Two limit switches and a home switch sit in a slide's base, and one vane under the carriage has to trip them all. They are slotted optical switches in one line along the travel. The slot is 6 mm wide and 6 deep; its mouth is 33 mm below the carriage plate's underside, and the beam crosses about 3 mm into it.

A limit must trip 30 mm before the carriage meets its buffer, and stay tripped while the buffer gives by another 12 mm. The same vane serves both directions.

The plate above is 15.5 mm of aluminium and may be tapped, to one side of the slot's line, up to 25 mm from it. Cable clips in the same line rise to 39.3 mm below the plate. The carriage runs at 1.6 m/s, in some dust. 300 a year.

The beam must stay cut over 30 + 12 = 42 mm of travel, so the blade is 48 long and has 6 mm in hand at either end.

It hangs 37.5 mm below the plate. That puts it 4.5 mm into the slot, past the beam, with 1.5 mm left to the slot's bottom and 1.8 mm over the cable clips. At 1.5 mm thick it has 2.25 mm of air on each side, enough for a hand-set position.

DC01 sheet, laser cut and bent once with a 1.5 mm inner radius, does the job with no tooling. The leg reaches 23 mm to the side and takes two M4 screws, 16 apart, so the blade can't turn out of line. The steel is blackened against rust.

The model, in build123d:

```python
"""Flag. The leg lies under the carriage plate at z = 0, the blade hangs at y = 0."""

from build123d import *

HEIGHT = 75
CLEAR = {3: 3.4, 4: 4.5, 5: 5.5, 6: 6.6}
PAD_IN = 47.5
RIB_BACK = -24
PLATE_T = 18
PLATE_Z = HEIGHT - PLATE_T
CHANNEL_Y = (RIB_BACK - PAD_IN) / 2
FLAG_X, FLAG_L, FLAG_T, FLAG_R, FLAG_LEG, FLAG_TIP = 52, 48, 1.5, 1.5, 23, 19.5  # it keeps the beam cut until the buffer is pressed home
FLAG_SCREWS = [(FLAG_X - 8, -52), (FLAG_X + 8, -52)]

drop = PLATE_Z - FLAG_TIP
with BuildPart() as flag:
    with BuildSketch(Plane.YZ) as side:
        Polygon((-FLAG_LEG, 0), (-FLAG_LEG, -FLAG_T), (-FLAG_T / 2, -FLAG_T), (-FLAG_T / 2, -drop), (FLAG_T / 2, -drop), (FLAG_T / 2, 0), align=None)
        fillet(side.vertices().sort_by_distance((-FLAG_T / 2, -FLAG_T, 0))[0], FLAG_R)
        fillet(side.vertices().sort_by_distance((FLAG_T / 2, 0, 0))[0], FLAG_R + FLAG_T)
    extrude(amount=FLAG_L / 2, both=True)
    with Locations(*[(x - FLAG_X, y - CHANNEL_Y) for x, y in FLAG_SCREWS]):
        Hole(CLEAR[4] / 2, FLAG_T)

result = flag.part
```
